- Carries the servo motor that drives a robot's shoulder joint by belt, and lets the belt be tensioned.
- Datum: motor axis, x forward, y up. Motor flange and housing bosses touch the same face of the plate.
- Motor: 80 square, 2.9 kg, pilot Ø70 × 3, four Ø5.5 flange holes on Ø90 at 45°; flange 8 thick, screws from the motor's side.
- Housing: M5 threads at (−51, −28), (50, −28), (50, 28), (−10, 50).
- Belt: runs along the 233° line; the motor must move 1.5 either way on it.
- Belt pull: about 160 N at peak torque, centred 27 from the flange face.
- Screws to the housing are reached from the belt's side.
- Dry, closed room. 150 a year.

The motor's flange holes lie inside the housing's bosses, so a plate has to bridge the two and slide. It is laser cut from 6 mm mild steel. The motor's M5 screws thread straight into it, and 6 mm of steel gives them more than one diameter of thread without nuts.

The body is 82 square, with an ear 18 wide reaching out to each of the four bosses. Plain corners would have meant a plate over 110 wide and more steel for nothing.

Each ear has a slot 5.5 wide with 3 mm of travel, all four at 233°, so the motor moves along the belt's line without turning. The middle hole is 70.3. It centres the motor's pilot with 0.15 all round, and the belt's tension does not depend on that fit. Holes are drilled and tapped in a jig, and the plate is zinc plated.

CAD program (build123d, mm):

```python
"""J2 motor plate."""

import math
from typing import NamedTuple
from build123d import *

PX = (1, 0, 0)
PY = (0, 1, 0)
PZ = (0, 0, 1)
NZ = (0, 0, -1)
LEAD_IN = 0.5  # chamfer of bores and spigots
CLEARANCE = {3: 3.4, 4: 4.5, 5: 5.5, 6: 6.6}


class Motor(NamedTuple):
    """An AC servo with brake and absolute encoder. Its flange face is z = 0, its shaft points to +z, its sockets to +x."""
    square: float
    length: float
    flange: float
    pilot_d: float
    pilot_h: float
    pcd: float
    n: int
    screw: int
    shaft_d: float
    shaft: float
    key: float
    plate: float  # thickness of the plate that carries it


MOTOR_750 = Motor(80, 140, 8, 70, 3, 90, 4, 5, 19, 35, 6, 6)
J2_BELT_ANGLE = 233
J2_SLOTS = [(-51, -28), (50, -28), (50, 28), (-10, 50)]
SLOT_TRAVEL = 3
YOKE_W, YOKE_WINDOW = 34, (32, 22)  # width of a yoke, and its window; this plate has no yoke


def level(z):
    return Plane.XY.offset(z)


def at(point, way=PZ, x_dir=None):
    """The place at a point with its z along way."""
    return Location(Plane(point, x_dir=x_dir or (PY if way[0] else PX), z_dir=way))


def polar(r, degrees, centre=(0, 0)):
    return centre[0] + r * math.cos(math.radians(degrees)), centre[1] + r * math.sin(math.radians(degrees))


def circle_of(pcd, n, centre=(0, 0), start=None):
    """A bolt circle that straddles the axes."""
    return [polar(pcd / 2, (180 / n if start is None else start) + 360 * k / n, centre) for k in range(n)]


def block(x=(-900, 900), y=(-900, 900), z=(-900, 900)):
    return Solid.make_box(x[1] - x[0], y[1] - y[0], z[1] - z[0], Plane((x[0], y[0], z[0])))


def spun(*points):
    """A body turned about z from (r, z) corners; a corner (r, z, radius) is rounded."""
    face = Face(Wire.make_polygon([(p[0], 0, p[1]) for p in points]))
    for r, z, radius in (p for p in points if len(p) == 3):
        face = face.fillet_2d(radius, [face.vertices().sort_by_distance((r, 0, z))[0]])
    return Solid.revolve(face, 360, Axis.Z)


class Holes(NamedTuple):
    """Like holes, from their mouths along way. A seat is spot-faced down to its point, from depth above it, and may run out sideways."""
    kind: str
    mouths: list
    way: tuple
    d: float
    depth: float
    through: bool = False
    runs: list = ()


def holes(kind, plane, points, way, d, depth, through=False):
    return Holes(kind, [plane.from_local_coords(p) for p in points], way, d, depth, through)


def cut_holes(*tables):
    """Cuts holes in the part that is being built. Bores get their lead-in."""
    for h in tables:
        r = h.d / 2
        if h.kind == "seat":
            tool = Solid.make_cylinder(r, h.depth, level(-h.depth))
        elif h.kind == "bore":
            tool = spun((0, 0), (r + LEAD_IN, 0), (r, LEAD_IN), (r, h.depth), (0, h.depth))
        else:
            tool = Solid.make_cylinder(r, h.depth)
        add([at(p, h.way) * tool for p in h.mouths], mode=Mode.SUBTRACT)
        for p, run in zip(h.mouths, h.runs):
            add(at(p, h.way, run) * block((0, run.length), (-r, r), (-h.depth, 0)), mode=Mode.SUBTRACT)


def motor_bolts(motor):
    return circle_of(motor.pcd, motor.n, start=45)


def motor_plate_holes(motor):
    return [holes("tap", level(motor.plate), motor_bolts(motor), NZ, motor.screw, motor.plate, True)]


motor = MOTOR_750
slots = J2_SLOTS
screw = 5
slant = J2_BELT_ANGLE
size = (82, 82)
yoke = 0
slack = 0

with BuildPart() as plate:
    with BuildSketch():
        RectangleRounded(*size, 6)
        if yoke:
            RectangleRounded(yoke, YOKE_W, 8, align=(Align.MAX, Align.CENTER))
            with Locations((8 - yoke, 0)):
                RectangleRounded(*YOKE_WINDOW, 8, align=(Align.MIN, Align.CENTER), mode=Mode.SUBTRACT)
        for x, y in slots:
            if abs(x) > size[0] / 2 - 6 or abs(y) > size[1] / 2 - 6:
                with Locations((x * 0.8, y * 0.8)):
                    SlotCenterToCenter(0.4 * math.hypot(x, y), 2 * screw + motor.plate + 2, rotation=math.degrees(math.atan2(y, x)))
        Circle(motor.pilot_d / 2 + 0.15, mode=Mode.SUBTRACT)
        with Locations(*(polar(slack / 2, slant, slot) for slot in slots)):
            SlotCenterToCenter(SLOT_TRAVEL + slack, CLEARANCE[screw], rotation=slant, mode=Mode.SUBTRACT)
    extrude(amount=motor.plate)
    cut_holes(*motor_plate_holes(motor))

result = plate.part
```
